One side wall of a robot's locked bag box, with the door's lock on it. Measure from the wall's lower front corner. The ABS sheet that forms floor, front and ceiling ends on this wall; it is 396 mm high outside, with 25 mm outside radii at the front, and a rear panel meets the wall at 402 mm.

The lock's centre is 372 mm back and 198 mm up. Its case, 58 mm long and 80 high, stays outside, with M4 threads 30 mm above and below the centre. Its nose, 30 mm long and 36 high, stands in the box, and an inside release reaches 12.5 mm further forward, 32 mm high. All of it is fitted from outside. A tug at the door pulls the lock rearward with 115 N. A child shut in must get air. Two a year.

It is a flat wall that gets bonded to ABS on all sides, so I rout it from 5 mm ABS, with its two front corners rounded to 25 mm to follow the bent sheet. A laser would melt the edges and give off hydrogen cyanide.

The lock decides the opening. Its nose alone would need little more than 30 mm, but the release has to pass as well, so the cut-out is 44 x 37 mm and runs forward of the nose. The lock's case covers it from outside. Behind it 14.5 mm of wall remain, backed by the rear panel.

Two 4.5 mm holes take the lock's screws. Shared between them, 115 N presses on the sheet with about 3 MPa. For air there are twelve 9 mm holes near the top front, about 760 mm² together, where a bag on the floor is least likely to cover them. Toy chests, which shut a child in the same way, must have two openings of at least 650 mm² each, and 8 mm holes would leave this wall about 50 mm² short. The second opening is in the opposite wall, which was drawn with twelve 8 mm holes and is just as short with them, so I ask its designer for the same twelve holes of 9 mm before the walls are made.

The model, in OpenSCAD:

```openscad
// Lock side.
//
// Drawn where it stands in the robot: x runs out of the box, y to the rear and z up. The wall's lower front corner, before rounding, is at y = -29, z = 508,
// and its inner face at x = 225.

$fn = 96;

SIDES = [1, -1];
CLEAR_M4 = 4.5;  // ISO 273 clearance hole
BODY_REAR = 378;
BOX_X = 225;
BOX_Y0 = -29;
BOX_Z = [508, 904];
BOX_T = 5;
BOX_R = 20;
PANEL_T = 5;
DOOR_Z = 706;
LOCK_Y = 343;
LOCK_PITCH = 60;
LOCK_NOSE = [36, 30];
GRIP_L = 12;

BOX_Y1 = BODY_REAR - PANEL_T;
high = LOCK_NOSE[0] / 2 + 0.5;
long = LOCK_NOSE[1] / 2 + 0.5;

module oblong(u0, u1, v0, v1, radius) {
    offset(r = radius) offset(delta = -radius)
        translate([u0, v0]) square([u1 - u0, v1 - v0]);
}

// Extrudes a section drawn in (y, z)
module along_x(x0, x1) {
    translate([x0, 0, 0]) rotate([90, 0, 90])
        linear_extrude(height = x1 - x0) children();
}

// The wall's section in (y, z), with its front corners rounded
module box_side() {
    radius = BOX_R + BOX_T;
    difference() {
        hull() {
            for (z = [BOX_Z[0] + radius, BOX_Z[1] - radius])
                translate([BOX_Y0 + radius, z]) circle(r = radius);
            translate([BOX_Y0 + radius, BOX_Z[0]])
                square([BOX_Y1 - BOX_Y0 - radius, BOX_Z[1] - BOX_Z[0]]);
        }
        // Breathing holes, since a small child would fit in the box; each side wall needs 650 mm2 of them
        for (i = [0:3], j = [0:2])
            translate([BOX_Y0 + 70 + 20 * i, BOX_Z[1] - 50 - 20 * j]) circle(d = 9);
    }
}

along_x(BOX_X, BOX_X + BOX_T)
    difference() {
        box_side();
        oblong(LOCK_Y - long - GRIP_L - 1, LOCK_Y + long, DOOR_Z - high, DOOR_Z + high, 3);
        // Lock screws
        for (s = SIDES)
            translate([LOCK_Y, DOOR_Z + s * LOCK_PITCH / 2]) circle(d = CLEAR_M4);
    }
```
